- The main pivot of a humanoid's knee or hip.
- Measured from the joint's middle plane, to each side: a fork cheek from 23.4 to 34.4 mm with a 20 mm bore, then a swinging side plate from 36 to 46 mm with a lined 20 mm bush, flush with the plate's outer face.
- The axle stands still in the fork, and the plates turn on it.
- It also keeps the plates from spreading. They need a little end play.
- Goes in by hand from one side once the limb is together. A separate 32 mm cap then closes the far end, held by one M5 screw on the axis.
- Up to 17 kN across the axis at peak, half on each side.
- 400 a year.

Since it must enter from one side, the axle has a fixed head at one end and a thread for the cap at the other. It is turned from 42CrMo4.

The shank is 19.97 mm, which slides through reamed bores and bushes; retaining compound fixes it in the fork. It is 92.4 mm long under the head, so 0.2 mm stays free outside each plate. The head is 32 mm across and 3 mm thick, and covers the 23 mm bush seat.

A 10 mm bore runs from the head to the middle and saves about 30 g. The other half stays solid for the M5 thread, 10 mm deep.

The hollow half sets the stress. With 8.5 kN over the 12 mm from the cheek's middle to the plate's, the bending is 103 N m, which gives 140 MPa. The bush sees 8,500 / (20 × 10) = 43 MPa.

CAD program (FreeCAD, mm):

```python
"""Axle 20. Runs through both cheeks of a fork and both side plates, between its head and a screwed cap."""

import FreeCAD as App
import Part
from FreeCAD import Vector

PITCH = {2: 0.4, 2.5: 0.45, 3: 0.5, 4: 0.7, 5: 0.8, 6: 1, 8: 1.25, 10: 1.5}  # ISO 261
LEAD_IN = 0.4
PIN_UNDER = 0.03
END_FLOAT = 0.1
PLATE_Y = (36, 46)
AXLE = 20
AXLE_HEAD = 12
AXLE_SCREW = 5
UP = Vector(0, 0, 1)
DOWN = Vector(0, 0, -1)


def drill(shape, point, direction, d, depth):
    return shape.cut(Part.makeCylinder(d / 2, depth, point, direction))


def tap(shape, point, direction, m, depth):
    """Blind threads, with the core hole three pitches deeper."""
    shape = drill(shape, point, direction, m, depth)
    return drill(shape, point, direction, round(m - PITCH[m], 1), depth + 3 * PITCH[m])


half = PLATE_Y[1] + 2 * END_FLOAT
d = AXLE - PIN_UNDER
head = AXLE + AXLE_HEAD

# Shaft, with a lead-in chamfer at its free end
lead_in = Part.makeCone(d / 2 - LEAD_IN, d / 2, LEAD_IN, Vector(0, 0, -half))
shaft = Part.makeCylinder(d / 2, 2 * half - LEAD_IN, Vector(0, 0, -half + LEAD_IN))

# Head, chamfered on both sides
head_under = Part.makeCone(head / 2 - LEAD_IN, head / 2, LEAD_IN, Vector(0, 0, half))
head_rim = Part.makeCylinder(head / 2, 1.8 - LEAD_IN, Vector(0, 0, half + LEAD_IN))
head_top = Part.makeCone(head / 2, (head - 3) / 2, 1.2, Vector(0, 0, half + 1.8))

axle = shaft.multiFuse([lead_in, head_under, head_rim, head_top]).removeSplitter()
axle = drill(axle, Vector(0, 0, half + 3), DOWN, AXLE / 2, half + 3)
axle = tap(axle, Vector(0, 0, -half), UP, AXLE_SCREW, 10)

result = axle
Part.show(result)
```
